Where a robot's skirt meets its waist, two thin plastic edges butt together. At the back a piece inside must keep the waist's edge from being pushed in past the skirt's.
- Joint plane: z 808 on the robot's axis, falling forward by 0.35 mm per mm. The outside there is at x -101.9 at the rear, with a half width of 139.
- Skirt: 3 mm ABS, below the joint.
- Waist: 3 mm ABS. Its edge starts 0.6 mm above the joint. Up to 16 mm above the joint a band carries on the skirt's outside; above its band the waist draws in, and 20 mm above the joint it lies 10 mm further in at the rear. It is fitted from the side after the skirt is up.
- Load: a 60 N push on the waist's edge.
- 300 a year, hidden, indoors.

Both walls curve in two directions. A folded backing would touch them only at points, and a milled one would need its curve cut line by line with a ball cutter. Sintered PA12 takes the skirt's inner curve exactly, so an even 0.15 mm glue line holds it.

The piece is 90 mm wide. Two legs, each 28 mm wide, reach 20 mm below the joint and give more than 1,100 mm² of bond; a gap of 34 mm lies between them. Above the joint a continuous tongue stands 12 mm high behind the waist's edge.

A tongue that ran straight up from the glue face would clear the waist's wall by only 0.15 mm at the edge. Sintered and moulded pieces vary by more than that, so the waist could scrape or jam on it as it slides in from the side. The tongue's outer face is therefore cut back, from the joint up, to 3.7 mm inside the skirt's outside as the band carries it on; that leaves 0.7 mm. The tongue leans in like the waist above the band, so its top stands over 5 mm off the band's wall and only its foot backs the edge. The legs are almost 11 mm thick, so a 60 N push goes into the skirt through a stiff root.

CAD program (build123d, mm):

```python
"""Waist tongue rear."""

import math
from bisect import bisect
from collections import namedtuple
from functools import cache
from build123d import *

Skin = namedtuple("Skin", "rows tips origin tilt", defaults=(None, (0, 0, 0), 0))
WALL = 3
GLUE_LINE = 0.15
SKIRT_SEAM, WAIST_Z, WAIST_SLOPE = 20, 808, -0.35
SKIRT = Skin((
    (90, -292, 283, 287, SKIRT_SEAM, 0),
    (280, -229, 256, 243, SKIRT_SEAM, 0),
    (430, -178, 235, 209, SKIRT_SEAM, 0),
    (580, -136, 208, 179, SKIRT_SEAM, 0),
    (720, -112, 168, 153, SKIRT_SEAM, 0),
    (900, -99, 96, 123, SKIRT_SEAM, 0)))
WAIST = Skin((
    (WAIST_Z + 0.6, -103, 157, 140, 20, 0, 0, WAIST_SLOPE),
    (828, -92, 143, 126, 20, 0, 0, WAIST_SLOPE),
    (860, -72, 120, 102, 20, 0, 0, WAIST_SLOPE),
    (905, -62, 108, 89, 20, 0, 0, WAIST_SLOPE),
    (950, -59, 107, 85, 20, 0, 0, WAIST_SLOPE),
    (1004, -59, 107, 85, 20, 0, 0, WAIST_SLOPE)))
CUT, KEEP = Mode.SUBTRACT, Mode.INTERSECT


def fair(xs, ys):
    """A batten through the points: a natural cubic that runs on straight past its ends."""
    h = [b - a for a, b in zip(xs, xs[1:])]
    rise = [(b - a) / step for a, b, step in zip(ys, ys[1:], h)]
    bend = [0.0] * len(xs)
    for _ in range(30):
        for i in range(1, len(h)):
            bend[i] = (6 * (rise[i] - rise[i - 1]) - h[i - 1] * bend[i - 1] - h[i] * bend[i + 1]) / (2 * (h[i - 1] + h[i]))

    def at(x):
        i = min(max(bisect(xs, x) - 1, 0), len(h) - 1)
        t = min(max(x - xs[i], 0), h[i])
        start, jerk = rise[i] - h[i] * (2 * bend[i] + bend[i + 1]) / 6, (bend[i + 1] - bend[i]) / h[i]
        slope = start + bend[i] * t + jerk * t**2 / 2
        return ys[i] + start * t + bend[i] * t**2 / 2 + jerk * t**3 / 6 + slope * (x - xs[i] - t)

    return at


def frame(skin):
    return Plane(Pos(skin.origin) * Rot(0, skin.tilt, 0))


def taper(skin, z):
    """How far a closed skin has narrowed toward its tips."""
    return math.sqrt(max(1 - ((2 * z - sum(skin.tips)) / (skin.tips[1] - skin.tips[0])) ** 2, 0)) if skin.tips else 1


@cache
def battens(skin):
    table = []
    for row in skin.rows:
        z, back, front, half, widest, full, side, slope = (*row, 0, 0)[:8]
        q = taper(skin, z)
        table.append((widest, (front - back) / 2 / q, ((front + back) / 2 - widest) / q**2, half / q, full / 100, side, slope))
    return [fair([row[0] for row in skin.rows], column) for column in zip(*table)]


def skin_point(skin, z, turn, inset=0):
    """The point at station z, turned from the front, that lies inset under the skin; in the skin's frame."""
    widest, depth, egg, half, full, side, slope = (batten(z) for batten in battens(skin))
    swell = taper(skin, z) * (1 + full * math.sin(2 * turn) ** 2)
    x = widest + depth * swell * math.cos(turn) + egg * (swell * math.cos(turn)) ** 2
    point = Vector(x, side + half * swell * math.sin(turn), z + slope * x)
    if inset:
        across = skin_point(skin, z, turn + 0.001) - skin_point(skin, z, turn - 0.001)
        along = skin_point(skin, z + 0.001, turn) - skin_point(skin, z - 0.001, turn)
        point -= across.normalized().cross(along.normalized()).normalized() * inset
    return point


@cache
def body(skin, inset=0):
    """The solid within a skin, or the room inset under it."""
    count = 24 if skin.tips else 14
    if skin.tips:
        middle, reach = sum(skin.tips) / 2, (skin.tips[1] - skin.tips[0]) / 2
        stations = [middle - reach * math.cos(0.04 + (math.pi - 0.08) * k / count) for k in range(count + 1)]
    else:
        low, high = skin.rows[0][0] - inset, skin.rows[-1][0] + inset
        stations = [low + (high - low) * k / count for k in range(count + 1)]
    sections = []
    for z in stations:
        points = [skin_point(skin, z, math.radians(11.25 * k - 90), inset) for k in range(32)]
        if z in (stations[0], stations[-1]):
            slope = battens(skin)[-1](z)
            level = sum(p.Z - slope * p.X for p in points) / len(points)
            points = [Vector(p.X, p.Y, level + slope * p.X) for p in points]
        points = [frame(skin).from_local_coords(p) for p in points]
        sections.append(Wire(Edge.make_spline(points, periodic=True, parameters=list(range(33)))))
    return Solid.make_loft(sections)


def slab(x=(-700, 700), y=(-700, 700), z=(-700, 1700), on=Plane.XY):
    """A block between limits."""
    corner = on.from_local_coords((min(x), min(y), min(z)))
    return Solid.make_box(*(max(v) - min(v) for v in (x, y, z)), Plane(corner, on.x_dir, on.z_dir))


SKIRT_TOP = Plane((0, 0, WAIST_Z), x_dir=(1, 0, WAIST_SLOPE), z_dir=(-WAIST_SLOPE, 0, 1))
LINING = WALL + GLUE_LINE
way = -1

with BuildPart() as tongue:
    add(slab((way * 60, way * 220), (-45, 45), (-20, 12), SKIRT_TOP))
    add(slab(y=(-17, 17), z=(-30, 1), on=SKIRT_TOP), mode=CUT)
    add(body(SKIRT, LINING), mode=KEEP)
    add(body(SKIRT, 14), mode=CUT)
    add(slab((way * 50, way * 230), (-50, 50), (-1, 20), SKIRT_TOP) - body(WAIST, WALL + 0.7), mode=CUT)
    # The waist's band carries on the skirt's outside, so the foot is cut back from that too
    add(slab((way * 50, way * 230), (-50, 50), (0, 20), SKIRT_TOP) - body(SKIRT, WALL + 0.7), mode=CUT)

result = tongue.part
```
